This piece carries the camera and turns in two bearings. Heights run from the output face, z = 0.

The camera bolts on with four M3 on a 26 mm circle and pulls sideways with 25 N, 80 mm outside that face. Bearing inner rings, 17 bore and 18.8 outside, lie at z 4.8 to 8.8 and 13.2 to 17.2, with a loose spacer between. A hollow M15 x 0.5 screw, threaded from z 16.1 down to 13.1, clamps them with 500 N. A 12.5 mm capsule must pass through the middle.

A 57/60 steel ring sits at z 2.8. Inside it, 22 magnets, 5.5 wide and 2 thick, start at z 3.6 and pass on 0.45 N m. Fixed parts above, inner/outer diameter: coils 40/50, down to z 2.55; core and hub 32/52, to 3.4; bearing tube 23/25.6, to 5. It warms in use, in dry air. Make 3,000 a year, light.

Face and shaft are one piece, so no joint lies between output face and bearings. It is turned from 6061 bar, with journal, spigot, bore and thread in one chucking.

The journal is 17 h6, so the inner rings push on. An 18.6 mm step bears on the front inner ring only. The shaft ends at z 16.6, 0.6 mm short of the rear ring's face, so that the screw clamps the rings. The bore is 12.7 mm, and 0.9 mm of wall remains at the thread's relief.

A land 31 mm across and 4 mm thick gives the camera's screws their thread. Outside it the web carries the motor's torque but none of the camera's weight, so it is 1.5 mm thick (1.2 at the face's groove), about 1 mm clear of the coils.

The steel ring is bonded on a 56.96 mm spigot, because warm aluminium pressed into it would stretch it. Twenty-two notches in the spigot, 5.7 mm wide, space the magnets and back up their bond.

CAD program (CadQuery, mm):

```python
"""Rotor cap. Output face, spigot for the rotor ring and hollow shaft in one; z = 0 is the output face."""

import math
import cadquery as cq

BODY_D = 60
BORE_D = 12.7  # the same in the shaft and in the lock ring, which is the hollow M15 screw; passes the 12.5 mm capsule
LEAD_IN = 0.3
BREAK = 0.2
M3 = 3
INNER_PCD = 26  # four M3 for the camera; a screw has 5 mm of room from the output face, then its tip meets the bearing tube
BEARING_BORE = 17
STATOR_D = 52
POLES, AIR_GAP = 22, 0.5
MAGNET_W = 5.5
MAGNET_T = 2
RING_BORE = STATOR_D + 2 * (AIR_GAP + MAGNET_T)
RING_H = 10.4
FACE_D, BEVEL_H, CAP_RIM_H = 52.4, 1.3, 2.8
GROOVE_D, GROOVE_DEPTH = 42, 0.3  # in the output face
LAND_D, LAND_H, WEB_H = 31, 4, 1.5
SPIGOT_D, SPIGOT_BORE, SPIGOT_H = RING_BORE - 0.04, 53.4, 4.8  # bonded in the ring, which warm aluminium would stretch if pressed
MAGNET_SEAT_H, MAGNET_SEAT_W = 3.6, MAGNET_W + 0.2  # notches that space the magnets and take their torque
STEP_D = 18.6  # bears on the front bearing's inner ring only
JOURNAL_D = BEARING_BORE  # h6: both 6703 are a push fit, and go on by their inner rings
SHAFT_SHORT = 0.6  # the lock ring clamps inner rings and spacer, even with both bearings 0.12 narrow
LOCK_THREAD = 15
SHAFT_THREAD_L, SHAFT_RELIEF_D, RELIEF_W = 4.8, 15.2, 1.1
RUNNING_GAP = 0.5
BASE_RIM_H = 2.5
REGISTER_H = 1
Z_SKIRT = CAP_RIM_H + RING_H + RUNNING_GAP
Z_COVER = Z_SKIRT + BASE_RIM_H
Z_BASE = Z_COVER + REGISTER_H
SHAFT_H = Z_BASE - SHAFT_SHORT


def polar(radius, angle):
    return radius * math.cos(math.radians(angle)), radius * math.sin(math.radians(angle))


def bolt_circle(pcd, count, start):
    return [polar(pcd / 2, start + k * 360 / count) for k in range(count)]


INNER_HOLES = bolt_circle(INNER_PCD, 4, 0)


def half_section(*corners):
    """The sketch to revolve, from corners (diameter, z) or (diameter, z, chamfer)."""
    points = []
    for i, (d, z, *size) in enumerate(corners):
        corner = cq.Vector(d / 2, z)
        if not size:
            points.append(corner)
            continue
        for neighbour in (corners[i - 1], corners[(i + 1) % len(corners)]):
            edge = cq.Vector(neighbour[0] / 2, neighbour[1]) - corner
            points.append(corner + edge.normalized() * size[0])
    return cq.Workplane("XZ").polyline(points).close()


thread_end = SHAFT_H - SHAFT_THREAD_L
cap = half_section(
    (BORE_D, 0, BREAK), (FACE_D, 0), (BODY_D, BEVEL_H), (BODY_D, CAP_RIM_H, BREAK), (SPIGOT_D, CAP_RIM_H),
    (SPIGOT_D, SPIGOT_H, LEAD_IN), (SPIGOT_BORE, SPIGOT_H), (SPIGOT_BORE, WEB_H), (LAND_D, WEB_H), (LAND_D, LAND_H),
    (STEP_D, LAND_H), (STEP_D, SPIGOT_H), (JOURNAL_D, SPIGOT_H), (JOURNAL_D, SHAFT_H, LEAD_IN),
    (LOCK_THREAD, SHAFT_H, BREAK), (LOCK_THREAD, thread_end + RELIEF_W), (SHAFT_RELIEF_D, thread_end + RELIEF_W),
    (SHAFT_RELIEF_D, thread_end), (BORE_D, thread_end)).revolve(360, (0, 0, 0), (0, 1, 0))

# the fine ring in the output face
groove = half_section(
    (GROOVE_D - 2 * GROOVE_DEPTH, 0), (GROOVE_D + 2 * GROOVE_DEPTH, 0), (GROOVE_D, GROOVE_DEPTH)
).revolve(360, (0, 0, 0), (0, 1, 0))

magnet_seats = (
    cq.Workplane("XY").workplane(offset=MAGNET_SEAT_H)
    .polarArray((SPIGOT_BORE + SPIGOT_D) / 4, 0, 360, POLES)
    .rect(2 * MAGNET_T, MAGNET_SEAT_W)
    .extrude(SPIGOT_H)
)
inner_holes = cq.Workplane("XY").pushPoints(INNER_HOLES).circle(M3 / 2).extrude(LAND_H)

result = cap.cut(groove).cut(magnet_seats).cut(inner_holes)
```
